Lifted out full, a pool cleaner hangs from this deck's handle, 160 N at (0, 81). With x right, y forward and z up from the floor's middle, the deck fills the shell's opening, about 128 mm each side, meets the lid at y -35.5, and takes screws from below at (±115, -16, 204), (±69, 81, 219) and (±59.5, 96, 215). It seats a 60 mm outlet grille at (0, 9, 220.3), tilted 6 degrees, whose tabs snap under a collar's edge at z 207; M16 socket and button at (-101, 36, 230.5) and (88, 33, 219.5); a 36 by 24 mm touch control at (97, 63, 230.9), tilted 10.5 degrees; a handle lining 27 mm high from z 202, screwed at (±56.5, 76, 220); and a 24 mm latch tongue pulling up with 19 N at y -45.6, z 188.4, in a lid pocket 109 mm wide that must be shut off from the pump's suction; 30,000 a year, in sun and chlorine.

The handle's load decides the structure, and the sun the material: ASA, moulded with a 2.6 mm wall.

The handle's bar is part of the deck, so no joint lies between bar and screws. Two cross ribs, a good 2 mm thick, run through the bar at y 76 and 85.5 and on into the four front screw bosses. We estimate 30 to 35 MPa at a 200 N jerk, against 45 MPa yield; this needs a test. Behind the bar, a well about 16 mm wide lets the fingers come up.

At the lid's seam a bulkhead hangs down and closes the front of the latch pocket against the suction. It carries the catch for the tongue, with a 60 degree ramp on top so that the lid can be pushed shut. Two thin ribs lead the catch's 19 N toward the rear screw bosses. They end 4 mm short, to clear the shell's cups round the bosses, and the deck's wall carries the load across.

Grille, socket and touch control each get a flat seat, because the deck is curved; the button sits in a well.

The model, in CadQuery:

```python
"""Deck. The dark deck with the handle's bar and frame."""

import functools
import itertools
import math
import cadquery as cq

DRAFT = 0.7
SLOPE = math.tan(math.radians(DRAFT))
SIDES = (1, -1)
PILOT = 2.8
BOSS_D = 7.2
SMALL_PILOT = 2.3
SMALL_BOSS_D = 6
TUB_X = 127
SEAM_Z = 90
PROFILE = [(-176.5, 70, 0), (-175.5, 90, 0), (-171.5, 112, 1), (-160.5, 134, 3), (-144, 154, 4), (-124, 174, 4), (-98, 192, 3.5), (-68, 205.5, 2.5),
           (-35, 215, 2.5), (5, 221.5, 5.5), (45, 224.5, 12), (85, 222.5, 18.5), (125, 213, 19), (175, 194, 19)]
CREASE = [(88, -2.5, 86, -3.5, 25), (85, -0.6, 82.5, -2, 25), (80.5, 1.6, 76, -1.2, 27), (76.5, 3.2, 70.5, -0.3, 30), (73.5, 4.6, 66, 0.8, 33), (70, 6, 62, 2.2, 36),
          (66.5, 7.2, 58, 3.8, 39), (63.5, 8.2, 55.5, 5.4, 42), (56.5, 13, 43, 8, 50), (51, 21, 32, 14, 60), (47, 26, 26, 19, 66)]
PLANS = [(80, 133.4, 139.6, 169.6, 168.6), (120, 132.8, 139, 168.6, 167.4), (142, 132.4, 137.8, 165.4, 163), (165, 132, 135.2, 154.5, 149.5),
         (190, 131.6, 133.2, 137.5, 129), (215, 131.2, 131.4, 117.5, 103), (248, 130.6, 129.6, 90.5, 63)]
SCOOP = [(80, -0.4), (77, 3), (74, 4.4), (74, -2.6)]
CORNER_R, EDGE_R = 15, 2.5
COVER_WALL = 2.6
DECK_X, DECK_Y, DECK_FRONT, DECK_CORNER = 126.3, -35.5, 101, (121.5, 82)
FRAME = (66, 49, 132)  # the dark frame round the handle, in plan: x at its top, x and y at its foot
BAR_Y, WELL_Y, HANDLE_Z, HANDLE_X = 66, 50, (202, 229), (42, 48.5)
BROW_Y, BROW_R, BAR_RIBS = 100.2, 480, (76, 85.5)  # the bar's front edge and its radius in plan
DECK_SCREWS = [(side * x, y) for side in SIDES for x, y in ((115, -16), (69, 81), (59.5, 96))]
DECK_BOSS_Z = {-16: 204, 81: 219, 96: 215}
LINER_WALL = 2
LINER_SCREW = (56.5, 76)
LINER_EAR_Z = 220
PUMP_Y, GRILLE_R, GRILLE_TILT, GRILLE_Z, OUTLET_R, COLLAR_Z = 9, 33, 6, 220.3, 30, 207
SOCKET_AT, BUTTON_AT, POD_AT = (-101, 36, 230.5), (88, 33, 219.5), (97, 63, 230.9)
BUTTON_WELL_D, POD, POD_TILT = 28, (36, 24, 5.8), 10.5
POCKET, POCKET_Z = (54.5, -57, 39, -77), 183.5
CATCH_Y, CATCH_Z, CATCH_RAMP = -45.6, 188.4, 60
CATCH_RIB_T, CATCH_RIB_Z, CATCH_RIB_KNEE_X = 1.8, 188, 76


def polygon(points, z=0, plane="XY"):
    """A closed outline, z along the plane's normal."""
    frame = cq.Plane.named(plane)
    return cq.Wire.makePolygon([frame.toWorldCoords((u, v, z)) for u, v in points], close=True)


def rounded(wire, r, chosen=lambda v: True):
    """A flat outline with its chosen corners rounded."""
    sheet = cq.Face.makeFromWires(wire)
    return sheet.fillet2D(r, [v for v in sheet.Vertices() if chosen(v)]).outerWire()


def ruled(*wires):
    return cq.Solid.makeLoft(list(wires), True)


def bodies(*shapes):
    return cq.Workplane().newObject(shapes)


def spun(points):
    """A ring or a body turned about z from its half section (r, z)."""
    return cq.Workplane("XZ").polyline(points).close().revolve(360, (0, 0, 0), (0, 1, 0)).val()


def post(d, z0, z1, draft=DRAFT):
    """A boss or a core pin: d across at z0, narrower toward z1."""
    return spun([(0, z0), (d / 2, z0), (d / 2 - abs(z1 - z0) * math.tan(math.radians(draft)), z1), (0, z1)])


def rod(d, z0, z1):
    return post(d, z0, z1, 0)


def pilot(d, z0, z1, draft=0.6):
    """A hole from its mouth at z0, with a lead-in; d across at half its depth."""
    way, lean = math.copysign(1, z1 - z0), abs(z1 - z0) / 2 * math.tan(math.radians(draft))
    return spun([(0, z0 - way), (d / 2 + 0.5, z0 - way), (d / 2 + 0.5, z0), (d / 2 + lean, z0 + 0.5 * way), (d / 2 - lean, z1), (0, z1)])


def oblong(w, l, r, z=0):
    corners = polygon([(-w / 2, -l / 2), (w / 2, -l / 2), (w / 2, l / 2), (-w / 2, l / 2)], z)
    return rounded(corners, r) if r > 0 else corners


def slab(w, l, r, z0, z1, draft=DRAFT):
    """A block with round corners: w by l at z0, narrower toward z1."""
    lean = abs(z1 - z0) * math.tan(math.radians(draft))
    return ruled(oblong(w, l, r, z0), oblong(w - 2 * lean, l - 2 * lean, max(r - lean, 0.3) if r else 0, z1))


def shifted(points, by, closed=True):
    """An anticlockwise polygon, with each side moved inward."""
    out = []
    for k, p in enumerate(points):
        sides = [(points[k - 1], p)] * (closed or k > 0) + [(p, points[(k + 1) % len(points)])] * (closed or k < len(points) - 1)
        normals = [cq.Vector(a[1] - b[1], b[0] - a[0], 0).normalized() for a, b in sides]
        move = (normals[0] + normals[-1]) * (by / (1 + normals[0].dot(normals[-1])))
        out.append((p[0] + move.x, p[1] + move.y))
    return out


def wedge(points, z0, z1, plane="XY"):
    """A polygon drawn straight from z0 to z1."""
    return cq.Workplane(plane).workplane(offset=z0).polyline(points).close().extrude(z1 - z0).val()


def mirrored(points):
    """A polygon from its right half, listed from the rear to the front."""
    return [*points, *((-x, y) for x, y in reversed(points))]


def forward(x, y, z):
    """The place of a piece whose own z points forward."""
    return cq.Location((x, y, z), (1, 0, 0), -90)


def steps_along(rows):
    return [0, *itertools.accumulate(math.dist(a[:2], b[:2]) for a, b in zip(rows, rows[1:]))]


def outward(points, k):
    """The normal of a side profile (y, z) at its point k."""
    a, p, b = (cq.Vector(0, *points[min(max(i, 0), len(points) - 1)][:2]) for i in (k - 1, k, k + 1))
    way = sum((v.normalized() for v in (p - a, b - p) if v.Length), cq.Vector()).normalized()
    return cq.Vector(0, -way.z, way.y)


def crown(k, x):
    return PROFILE[k][2] * (1 - (x / TUB_X) ** 2)


def closed_below(points, steps):
    low = [cq.Vector(p.x, p.y, 50) for p in (points[-1], points[0])]
    lines = [cq.Edge.makeLine(p, q) for p, q in zip((points[-1], *low), (*low, points[0]))]
    return cq.Wire.assembleEdges([cq.Edge.makeSpline(points, parameters=steps), *lines])


@functools.cache
def dome(inset):
    """All that lies under the crowned surface of lid and deck."""
    rows = [[cq.Vector(x, y, z) + outward(PROFILE, k) * (crown(k, x) - inset) for k, (y, z, _) in enumerate(PROFILE)] for x in (-150, 0, 150)]
    return cq.Solid.makeLoft([closed_below(row, steps_along(PROFILE)) for row in rows])


@functools.cache
def channel(inset):
    """The sunken middle panel between the two creases, which ends at the handle's bar."""
    sections = []
    for k, (valley_x, valley, panel_x, panel, angle) in enumerate(CREASE, 1):
        low, rise = crown(k, valley_x) - valley, 14 + valley
        half = [(panel_x, crown(k, panel_x) - panel), (valley_x, low), (valley_x + rise / math.tan(math.radians(angle)), low + rise)]
        line = shifted([*((-x, h) for x, h in reversed(half)), *half], -inset, closed=False)
        sections.append(cq.Wire.makePolygon([cq.Vector(x, *PROFILE[k][:2]) + outward(PROFILE, k) * h for x, h in line], close=True))
    bar = shifted([(BAR_Y + 9, 247), (BAR_Y + 0.2, HANDLE_Z[1] + 5), (BAR_Y - 0.3, 190), (150, 190), (150, 247)], inset, closed=False)
    return cq.Solid.makeLoft(sections).cut(wedge(bar, -150, 150, "YZ"))


@functools.cache
def scoop(inset, side):
    """The hollow beside the ridge that rises into the handle; the button, the pod and the socket lie in it."""
    sections = []
    for k, (x, depth) in enumerate(SCOOP, 8):
        line = shifted([(x - 14, crown(k, x) + 8), (x + 8, crown(k, x + 8) - depth), (DECK_X - 2, crown(k, DECK_X - 2) + 1.5), (DECK_X + 4, 14)], -inset, closed=False)
        sections.append(cq.Wire.makePolygon([cq.Vector(side * u, *PROFILE[k][:2]) + outward(PROFILE, k) * h for u, h in (*line, (x, 30))], close=True))
    return cq.Solid.makeLoft(sections)


@functools.cache
def walls(inset):
    """All that lies inside the nose and the shoulders."""
    sections, nose_line = [], [(row[3], row[0]) for row in reversed(PLANS)]
    for k, (z, tail_x, nose_x, middle_y, corner_y) in enumerate(PLANS):
        back = inset / outward(nose_line, len(PLANS) - 1 - k).y
        tail_x, nose_x, middle_y, corner_y = tail_x - inset, nose_x - inset, middle_y - back, corner_y - back
        plan = (
            cq.Workplane("XY", origin=(0, 0, z))
            .moveTo(-nose_x, corner_y)
            .lineTo(-tail_x, -200)
            .lineTo(tail_x, -200)
            .lineTo(nose_x, corner_y)
            .threePointArc((0, middle_y), (-nose_x, corner_y))
            .wire()
            .val()
        )
        sections.append(rounded(plan, CORNER_R - inset, lambda v: v.Y > 0))
    return cq.Solid.makeLoft(sections)


@functools.cache
def hull(inset):
    body = cq.Workplane(obj=dome(inset)).intersect(cq.Workplane(obj=walls(inset)))
    if not inset:
        body = body.edges().filter(lambda e: e.BoundingBox().zmax > 210).fillet(EDGE_R)
    return body.val()


def opening():
    """Deck, lid and handle frame in plan, drawn upward with draft."""
    top_x, foot_x, foot_y = FRAME
    plan = mirrored([(DECK_X, -200), (DECK_X, 0), DECK_CORNER, (top_x, DECK_FRONT), (foot_x, foot_y)])
    radii, sections = (0, 400, 12, 11, 9), []
    for z in (SEAM_Z - 10, 250):
        grow = (z - SEAM_Z) * SLOPE
        corners = shifted(plan, -grow)
        sheet = cq.Face.makeFromWires(polygon(corners, z))
        for corner, r in zip(corners, (*radii, *radii[::-1])):
            if r:
                sheet = sheet.fillet2D(r, [min(sheet.Vertices(), key=lambda v: math.dist(v.toTuple(), (*corner, z)))])
        sections.append(sheet.outerWire())
    return ruled(*sections)


def web(start, end, z0, z1, t=2.6):
    """An upright rib between two points in plan, t thick at z0."""
    (x0, y0), (x1, y1) = start, end
    place = cq.Location(((x0 + x1) / 2, (y0 + y1) / 2, 0), (0, 0, 1), math.degrees(math.atan2(y1 - y0, x1 - x0)))
    return slab(math.dist(start, end), t, 0, z0, z1, 0.55).moved(place)


def well(grow):
    """The well behind the handle's bar, where the fingers come up."""
    rise = (HANDLE_X[1] - HANDLE_X[0]) / (HANDLE_Z[1] - HANDLE_Z[0])
    sections = []
    for z in (HANDLE_Z[0] - grow, 240):
        x, y = HANDLE_X[0] + grow + (z - HANDLE_Z[0]) * rise, WELL_Y - grow - (z - HANDLE_Z[0]) * 0.05
        sections.append(polygon([(-x, y), (x, y), (x, BAR_Y - 0.5 - grow / 10), (-x, BAR_Y - 0.5 - grow / 10)], z))
    return ruled(*sections)


GRILLE_SEAT = cq.Location((0, PUMP_Y, GRILLE_Z), (1, 0, 0), GRILLE_TILT)
POD_SEAT = cq.Location(POD_AT, (0, 1, 0), POD_TILT)


@functools.cache
def skin(inset):
    return hull(inset).cut(channel(inset))


def winged(inset):
    return skin(inset).cut(*(scoop(inset, side) for side in SIDES))


def brow(grow, z0, z1):
    """All that lies behind the bar's front edge."""
    return rod(2 * (BROW_R + grow), z0, z1).translate((0, BROW_Y - BROW_R, 0))


def handle_mouth():
    """The opening in the dark frame: its sill and sides run on from the liner's, and the bar's edge ends bluntly over the liner's roof."""
    rise, floor = (HANDLE_X[1] - HANDLE_X[0]) / (HANDLE_Z[1] - HANDLE_Z[0]), HANDLE_Z[0] - 1
    return (
        cq.Workplane("XZ", origin=(0, 90, 0))
        .polyline(mirrored([(HANDLE_X[0] + 0.8, floor), (HANDLE_X[0] + 0.8 + (245 - floor) * rise, 245)]))
        .close()
        .extrude(-50)
        .edges("|Y")
        .fillet(4)
        .cut(bodies(brow(0, 190, 250)))
        .edges()
        .filter(lambda e: e.Center().y < BROW_Y + 1 and e.BoundingBox().zlen > 20)
        .fillet(3)
        .val()
    )


def handle_window():
    """The way for the liner, under the bar's rear wall, its ribs and its front edge."""
    x, z, r = HANDLE_X[1] + LINER_WALL + 0.3, HANDLE_Z[1] + LINER_WALL + 0.15, 5
    sections = [polygon(mirrored([(x + 0.4 + lean, 195), (x + lean, z + lean)]), -y, "XZ") for y, lean in ((BAR_Y - 0.6, 0), (BROW_Y + 2, 0.6))]
    return ruled(*(rounded(sheet, r, lambda v: v.Z > 200) for sheet in sections)).intersect(brow(0.2, 190, 250))


def deck_pads(inset):
    """The flat seats of grille, charging socket and mode pod, where they stand over the deck."""
    return [post(2 * (GRILLE_R + 2.5 - inset) + 4, -8, -inset, 20).moved(GRILLE_SEAT), post(31.7 - 2 * inset, -10, -inset, 10).translate(SOCKET_AT),
            slab(POD[0] + 5 - inset, POD[1] + 5 - inset, 7.5 - inset, -10, -inset, 10).moved(POD_SEAT)]


def button_well(grow):
    return post(BUTTON_WELL_D - 2 + 2 * grow, -grow, 16, -8).translate(BUTTON_AT)


def deck_holes():
    return [post(2 * OUTLET_R, COLLAR_Z - 2, 235, -DRAFT).translate((0, PUMP_Y, 0)), rod(16.3, -6, 3).translate(SOCKET_AT), rod(16.3, -6, 3).translate(BUTTON_AT),
            slab(POD[0] - 3.4, POD[1] - 3.8, 3.1, -8, 6, 0).translate(POD_AT), handle_mouth()]


def pry_notch():
    """A fingertip gets under the grille's rim here, at the front."""
    return slab(15, 10, 2, -1.4, 3, -20).translate((0, OUTLET_R + 6, 0)).moved(GRILLE_SEAT)


def handle_ribs():
    """Two ribs run through the bar into the four bosses beside it, and one down each side of the frame."""
    (x, y), (u, v), w, t, foot = *DECK_SCREWS[1:3], LINER_SCREW[0], 2.4, 223
    lines = [((w, BAR_RIBS[0]), (x - 2, y - 1)), ((w, BAR_RIBS[1]), (x - 2, y + 1)), ((w, BAR_Y + 1), (w, BAR_RIBS[1])), ((w, BAR_RIBS[1]), (u - 0.5, v - 2))]
    ribs = [web((side * a[0], a[1]), (side * b[0], b[1]), 242, foot, t) for side in SIDES for a, b in lines]
    ribs += [web((side * (u - 0.5), v + 2), (side * (u - 9), 125), 242, 190, t).cut(hull(COVER_WALL + 5.5)) for side in SIDES]
    return ribs + [web((-w, at), (w, at), 242, foot, t) for at in BAR_RIBS]


def catch():
    """The catch for the latch's tongue, and the sill under the lid's pocket."""
    high, sill = 5, POCKET_Z - COVER_WALL - 0.2
    ramp = CATCH_Y + (high - 0.5) / math.tan(math.radians(CATCH_RAMP))
    tongue = wedge([(CATCH_Y, CATCH_Z), (DECK_Y + 1, CATCH_Z - 0.1), (DECK_Y + 1, CATCH_Z + high + 0.1), (ramp, CATCH_Z + high), (CATCH_Y, CATCH_Z + 0.5)], -20, 20, "YZ")
    return [tongue.intersect(slab(28, 20, 0, DECK_Y + 1, CATCH_Y).moved(forward(0, 0, CATCH_Z))),
            slab(2 * POCKET[0] + 7, 2.4, 0, DECK_Y + 1, CATCH_Y).moved(forward(0, 0, sill - 1.2))]


def bulkhead():
    """It shuts the lid's pocket off from the pump's suction."""
    foot = POCKET_Z - COVER_WALL - 2.6
    return ruled(*(polygon(mirrored([(POCKET[0] + x, DECK_Y), (POCKET[0] + x, DECK_Y + t)]), z) for x, t, z in ((3.5, 2, foot), (4, 2.5, 218))))


def catch_ribs():
    """They lead the lid's pull on the catch from the bulkhead toward the rear bosses, end short of the shell's cups round these, and rise to clear the cables coiled under the deck."""
    x, y = DECK_SCREWS[0]
    outline = wedge(mirrored([(POCKET[0], CATCH_RIB_Z), (CATCH_RIB_KNEE_X, DECK_BOSS_Z[y]), (x, DECK_BOSS_Z[y]), (x, 225)]), 0, 40, "XZ")
    return [web((side * (POCKET[0] + 2), DECK_Y + 1.3), (side * (x - 7.5), y - 3), 220, CATCH_RIB_Z, CATCH_RIB_T).intersect(outline) for side in SIDES]


deck = (
    cq.Workplane(obj=winged(0))
    .union(bodies(*deck_pads(0)))
    .cut(bodies(winged(COVER_WALL)))
    .cut(bodies(*deck_pads(COVER_WALL)))
    .intersect(bodies(opening()))
    .cut(cq.Workplane("XY", origin=(-150, -210, 50)).box(300, DECK_Y + 210, 200, centered=False))
)

hanging = [well(COVER_WALL), button_well(COVER_WALL), bulkhead(), *catch_ribs(), *handle_ribs(),
           *(post(BOSS_D, DECK_BOSS_Z[y], 240, -DRAFT).translate((x, y, 0)) for x, y in DECK_SCREWS),
           *(post(SMALL_BOSS_D, LINER_EAR_Z, 240, -DRAFT).translate((side * LINER_SCREW[0], LINER_SCREW[1], 0)) for side in SIDES)]
inside = winged(COVER_WALL / 2)
collar = post(2 * OUTLET_R + 4.4, COLLAR_Z, 230, -DRAFT).translate((0, PUMP_Y, 0)).cut(rod(90, -1, 20).moved(GRILLE_SEAT))

deck = (
    deck.union(bodies(*(piece.intersect(inside) for piece in hanging)))
    .union(bodies(collar))
    .union(bodies(*catch()))
    .cut(bodies(well(0), button_well(0), pry_notch(), *deck_holes()))
    .cut(bodies(handle_window()))
    .cut(bodies(*(pilot(PILOT, DECK_BOSS_Z[y], DECK_BOSS_Z[y] + 11.5).translate((x, y, 0)) for x, y in DECK_SCREWS)))
    .cut(bodies(*(pilot(SMALL_PILOT, LINER_EAR_Z, LINER_EAR_Z + 11.5).translate((side * LINER_SCREW[0], LINER_SCREW[1], 0)) for side in SIDES)))
)

result = deck
```
